This housing is the cylinder of a two-jaw air gripper and carries its jaws. Heights are from the base. A 35.85 mm piston rises to a stop at 38; below it a 36.9 mm cover with a 37.9 mm rim rests on a DIN 472 38 mm ring, at 3.5. A 28.9 mm bush flange seats at 42.6, under the 2 mm cord seal of a 9.94 mm rod. The 22.95 mm rod head works between 47 and 73. Two jaws, 12.3 mm thick, turn on 5.97 mm pins, 23.25 mm either side at 61, held by 11 mm clips; each pivot may see 5 kN. The base takes M5 screws, or M4 from above, on 30 × 40 mm and two 5 mm dowels 49 mm apart; two M6 screws 50 mm apart pass through from the front, or two enter M6 threads in the front, 46 mm apart at 31. Air at up to 8 bar enters one side by two M5 fittings; each port has a second M5 mouth in the base, shut by a plug. Two M4 × 0.5 switches watch the rod head. Build 600 a year.

The housing must be stiff at the pivots and hard in the bores, so it is milled from 7075-T6 bar and hard anodised; cylinder and guide are honed first and lapped afterwards.

The block is 60 × 50 mm, which leaves 7 mm of wall beside the 36 mm cylinder. From the base the bore steps 38, 37, 36 mm with 30° cones, so seals pass the ring groove and lower port without being cut.

Above 54 mm the head is only 28 mm deep, which frees the shoulders for screw pockets. A 12.5 mm slot takes the jaws, and a 23 mm round guide in its middle takes the rod head. After the clip recess and chamfer each cheek bears on 4.95 mm of pin: 5,000/(2 × 6 × 4.95) = 84 MPa. The clip recesses open to the sides, so clips slide straight in.

CAD program (CadQuery, mm):

```python
"""Body."""

from math import radians, sqrt, tan
import cadquery as cq

WIDTH = 60
DEPTH = 50
SHOULDER = 54
HEIGHT = 75.2
HEAD_DEPTH = 28
EDGE, TOP_EDGE = 0.5, 0.7
LEAD_IN = 0.3
SLOT_W, SLOT_FLOOR = 12.5, 48  # jaw slot
GUIDE_D, GUIDE_FLOOR = 23, 46.5  # round guide for the rod's head; like the cylinder it is honed, and lapped to size after anodising
PIVOT_X, PIVOT_Z, PIVOT_D = 23.25, 61, 6
CLIP_RECESS_W, CLIP_RECESS_DEPTH = 11.2, 2.5
CROSS_X, CROSS_Z, CROSS_D = 25, 44, 6.4
CROSS_RECESS_W, CROSS_RECESS_DEPTH = 11, 6.5
FRONT_X, FRONT_Z, FRONT_SINK_D = 23, 31, 7.8
FRONT_THREAD, FRONT_DRILL = 12, 15  # depths
BASE_X = 15
BASE_Y = 20
BASE_THREAD = 10
BASE_CLEAR_D, BASE_CLEAR_Z = 4.5, 32.3
POCKET_W, POCKET_DEPTH = 10.5, 6
CENTRING_X, CENTRING_D, CENTRING_DEPTH, CENTRING_DRILL = 24.5, 5, 6, 7
BORE_D, BORE_TOP = 36, 38
MOUTH_D, MOUTH_TOP = 38, 4.2  # the cover can be pushed 0.2 further in, to let the ring snap home
SEAT_D = 37
SEAT_TOP = 13.3
RING_GROOVE_D = 40
RING_GROOVE_W = 1.6
RING_Z = 2
BUSH_SEAT_D, BUSH_SEAT_TOP = 29, 42.6
GLAND_D, GLAND_TOP, ROD_CLEAR_D = 13.5, 45.2, 10.4
PORTS = {"A": (-10, 11.5), "B": (10, 33)}  # y, z
PORT_THREAD, PORT_DRILL = 5, 8.5
ORIFICE_D, ORIFICE_DEPTH = 2.5, 17.5
RISER_X, RISER_THREAD, RISER_SHORT = 22.5, 7.2, 0.5
FACE_SEAT_D, FACE_SEAT_DEPTH = 8, 1.15  # for hose-free feed: two O-rings 5 x 1.5 come loose, and the plugs move to the side ports
SWITCH_Z = (63, 71)
M4_FINE, M5, M6 = (4, 0.5), (5, 0.8), (6, 1)
DRILL_POINT, REAM_STOCK = 140, 0.2
BOTH = (1, -1)


def core(thread):
    return thread[0] - thread[1]


def facing(point, normal, x_dir=(1, 0, 0)):
    return cq.Workplane(cq.Plane(point, x_dir, normal))


def point_of(d):
    """Length of a drill's point."""
    return d / 2 / tan(radians(DRILL_POINT / 2))


def cone_of(wide, narrow):
    """Length of a 30 degree lead-in between two diameters."""
    return (wide - narrow) / 2 * sqrt(3)


def turned(outline):
    """A piece turned about Z from its half section of (diameter, z) corners."""
    return (
        cq.Workplane("XZ")
        .polyline([(d / 2, z) for d, z in outline])
        .close()
        .revolve(360, (0, 0, 0), (0, 1, 0))
    )


def drilled(body, plane, points, d, depth):
    """A hole with the drill's point, at each of the points on the plane."""
    drill = turned([(0, 0), (d, 0), (d, -depth), (0, -depth - point_of(d))]).val()
    return body.copyWorkplane(plane).pushPoints(points).cutEach(lambda loc: drill.moved(loc), True)


def sunk(body, plane, points, d, sink, depth, angle=90):
    """A countersunk hole, at each of the points on the plane."""
    return body.copyWorkplane(plane).pushPoints(points).cskHole(d, sink, angle, depth)


def tapped(body, plane, points, thread, depth, drill_depth, sink=None, angle=90):
    """A countersunk thread and its tapping hole, at each of the points on the plane."""
    body = sunk(body, plane, points, thread[0], sink or thread[0] + 2 * LEAD_IN, depth, angle)
    return drilled(body, plane, points, core(thread), drill_depth)


half, head = DEPTH / 2, HEAD_DEPTH / 2

# Block and head
side = [
    (half - EDGE, 0), (half, EDGE), (half, SHOULDER - EDGE), (half - EDGE, SHOULDER),
    (head, SHOULDER), (head, HEIGHT - TOP_EDGE), (head - TOP_EDGE, HEIGHT),
]
body = (
    cq.Workplane("YZ")
    .polyline(side + [(-y, z) for y, z in reversed(side)])
    .close()
    .extrude(WIDTH / 2, both=True)
)

# Chamfers round the side faces
for z, depth in ((0, DEPTH), (SHOULDER, HEAD_DEPTH)):
    body = body.cut(
        cq.Workplane("XY", origin=(0, 0, z))
        .rarray(WIDTH, depth, 2, 2)
        .polygon(4, 2 * EDGE)
        .extrude(HEIGHT)
    )
for z, size in ((0, EDGE), (HEIGHT, TOP_EDGE)):
    body = body.cut(
        cq.Workplane("XZ", origin=(0, 0, z))
        .rarray(WIDTH, 1, 2, 1)
        .polygon(4, 2 * size)
        .extrude(half, both=True)
    )
for s in BOTH:
    body = body.cut(
        cq.Workplane("XZ", origin=(0, -s * head, SHOULDER))
        .rarray(WIDTH, 1, 2, 1)
        .polygon(4, 2 * EDGE)
        .extrude(s * half)
    )

# Mouth, ring groove, cover seat, cylinder bore, bush seat and rod gland
groove = RING_Z + RING_GROOVE_W
body = body.cut(turned([
    (0, 0), (MOUTH_D + 2 * EDGE, 0), (MOUTH_D, EDGE), (MOUTH_D, RING_Z), (RING_GROOVE_D, RING_Z),
    (RING_GROOVE_D, groove), (MOUTH_D, groove), (MOUTH_D, MOUTH_TOP), (SEAT_D, MOUTH_TOP + cone_of(MOUTH_D, SEAT_D)),
    (SEAT_D, SEAT_TOP), (BORE_D, SEAT_TOP + cone_of(SEAT_D, BORE_D)), (BORE_D, BORE_TOP), (BUSH_SEAT_D + 2 * EDGE, BORE_TOP),
    (BUSH_SEAT_D, BORE_TOP + EDGE), (BUSH_SEAT_D, BUSH_SEAT_TOP), (GLAND_D + 2 * LEAD_IN, BUSH_SEAT_TOP),
    (GLAND_D, BUSH_SEAT_TOP + LEAD_IN), (GLAND_D, GLAND_TOP), (ROD_CLEAR_D, GLAND_TOP),
    (ROD_CLEAR_D, GUIDE_FLOOR - LEAD_IN), (ROD_CLEAR_D + 2 * LEAD_IN, GUIDE_FLOOR), (0, GUIDE_FLOOR),
]))

# Jaw slot and the guide in its middle, with lead-ins
body = body.cut(
    cq.Workplane("YZ")
    .polyline([
        (-SLOT_W / 2, SLOT_FLOOR), (SLOT_W / 2, SLOT_FLOOR), (SLOT_W / 2, HEIGHT - EDGE),
        (SLOT_W / 2 + EDGE, HEIGHT), (-SLOT_W / 2 - EDGE, HEIGHT), (-SLOT_W / 2, HEIGHT - EDGE),
    ])
    .close()
    .extrude(WIDTH, both=True)
)
top = cq.Workplane("XY", origin=(0, 0, HEIGHT))
body = sunk(body, top, [(0, 0)], GUIDE_D, GUIDE_D + 2 * EDGE, HEIGHT - GUIDE_FLOOR)

# Pivots, with a recess for the E-clip in each cheek, open to the side
for s in BOTH:
    cheek = facing((0, s * head, PIVOT_Z), (0, s, 0))
    body = (
        body.copyWorkplane(cheek)
        .rarray(2 * (PIVOT_X + CLIP_RECESS_W), 1, 2, 1)
        .slot2D(3 * CLIP_RECESS_W, CLIP_RECESS_W)
        .cutBlind(-CLIP_RECESS_DEPTH)
    )
    floor = facing((0, s * (head - CLIP_RECESS_DEPTH), PIVOT_Z), (0, s, 0))
    body = sunk(body, floor, [(PIVOT_X, 0), (-PIVOT_X, 0)], PIVOT_D, PIVOT_D + 2 * LEAD_IN, head)

# Cross holes, with chamfered recesses for the screw heads in the front; the back is the mounting face
front = cq.Workplane("XZ", origin=(0, -half, CROSS_Z))
for edge, depth, taper in ((0, CROSS_RECESS_DEPTH, 0), (LEAD_IN, LEAD_IN, 45)):
    width = CROSS_RECESS_W + 2 * edge
    body = (
        body.copyWorkplane(front)
        .rarray(2 * (CROSS_X + CROSS_RECESS_W), 1, 2, 1)
        .slot2D(2 * CROSS_RECESS_W + width, width)
        .cutBlind(-depth, taper=taper)
    )
for y, way in ((CROSS_RECESS_DEPTH - half, -1), (half, 1)):
    plane = facing((0, y, CROSS_Z), (0, way, 0))
    body = sunk(body, plane, [(CROSS_X, 0), (-CROSS_X, 0)], CROSS_D, CROSS_D + 2 * LEAD_IN, half)

# Threads in the front
plane = facing((0, -half, FRONT_Z), (0, -1, 0))
body = tapped(body, plane, [(FRONT_X, 0), (-FRONT_X, 0)], M6, FRONT_THREAD, FRONT_DRILL, FRONT_SINK_D, 60)

# Screw pockets with chamfered rims in both shoulders, and the holes down to the base
for edge, depth, taper in ((0, POCKET_DEPTH, 0), (LEAD_IN, LEAD_IN, 45)):
    width = POCKET_W + 2 * edge
    body = (
        body.copyWorkplane(cq.Workplane("XY", origin=(0, 0, SHOULDER)))
        .rarray(2 * BASE_X, 2 * (BASE_Y + POCKET_W), 2, 2)
        .slot2D(2 * POCKET_W + width, width, 90)
        .cutBlind(-depth, taper=taper)
    )
base_holes = [(s * BASE_X, t * BASE_Y) for s in BOTH for t in BOTH]
pocket = cq.Workplane("XY", origin=(0, 0, SHOULDER - POCKET_DEPTH))
body = sunk(
    body, pocket, base_holes, BASE_CLEAR_D, BASE_CLEAR_D + 2 * LEAD_IN, SHOULDER - POCKET_DEPTH - BASE_CLEAR_Z
)
base = facing((0, 0, 0), (0, 0, -1))
body = tapped(body, base, base_holes, M5, BASE_THREAD, BASE_CLEAR_Z)
centring = [(CENTRING_X, 0), (-CENTRING_X, 0)]
body = sunk(body, base, centring, CENTRING_D, CENTRING_D + 2 * LEAD_IN, CENTRING_DEPTH)
body = drilled(body, base, centring, CENTRING_D - REAM_STOCK, CENTRING_DRILL)

# Air ports
for y, z in PORTS.values():
    port = facing((WIDTH / 2, y, z), (1, 0, 0), (0, 1, 0))
    body = tapped(body, port, [(0, 0)], M5, PORT_THREAD, PORT_DRILL)
    body = drilled(body, port, [(0, 0)], ORIFICE_D, ORIFICE_DEPTH)
    riser = facing((RISER_X, y, 0), (0, 0, -1))
    body = (
        body.copyWorkplane(riser)
        .pushPoints([(0, 0)])
        .cboreHole(M5[0], FACE_SEAT_D, FACE_SEAT_DEPTH, RISER_THREAD)
    )
    body = drilled(body, riser, [(0, 0)], core(M5), z - RISER_SHORT)

# Switch seats in the back of the head
for z in SWITCH_Z:
    seat = facing((0, head, z), (0, 1, 0))
    body = sunk(body, seat, [(0, 0)], M4_FINE[0], M4_FINE[0] + 2 * LEAD_IN, head - SLOT_W / 2)

result = body
```
